- A sleeve between a patient's bare arm and the blood pressure cuff that closes round it inside a tunnel.
- Datum: the middle of the tunnel, on its axis. The cuff reaches 67 mm each way; open, its inner face has a radius of 71.1 mm.
- The tunnel's mouths begin 73.5 mm each way, and the sleeve turns inward round their edges at a radius of 67.7 mm.
- At each end a folding cloth band, 67.3 mm in inside radius, is joined on. From its seam to the mouth it pays out 36.5 mm.
- Arms are 200 to 360 mm round, and pass through before the cuff closes.
- Wiped with disinfectant between patients; replaced when worn.
- Yearly need: 3,000.

On the thinnest arm, 31.8 mm in radius, the cloth drops 36 mm over the 6.5 mm between mouth and cuff. That makes 134 + 2 × 36.5 = 207 mm from mouth to mouth. The end bands give 73 mm of it, so the sleeve must supply at least 134 mm between its seams.

I make it 142 mm long and sew it 2 mm in from each edge. That gives 138 mm, 211 mm in all, and the sleeve still lies flat between mouths that are 147 mm apart.

The cloth is a wipe-clean stretch knit, 0.5 mm thick. It is die-cut as a rectangle and closed by one welded seam. The inside radius is 66.8 mm, so it fits within the end bands and leaves the largest arm, 57 mm in radius, free to pass.

The model, in CadQuery:

```python
"""Liner. A wipe-clean stretch knit. With both pleats drawn out it is 211 long between the spigots, which stand 147 apart.

Its own z runs along the tunnel from one edge of the sleeve: the middle of the tunnel lies at z = 71."""

import cadquery as cq

SPIGOT_R = 67.7
FILM = 0.5  # soft PVC film, and the cloths
LINER_HALF = 71

HEM_R = SPIGOT_R + 0.1

result = (
    cq.Workplane("XY")
    .circle(HEM_R - FILM)
    .circle(HEM_R - 2 * FILM)
    .extrude(2 * LINER_HALF)
)
```
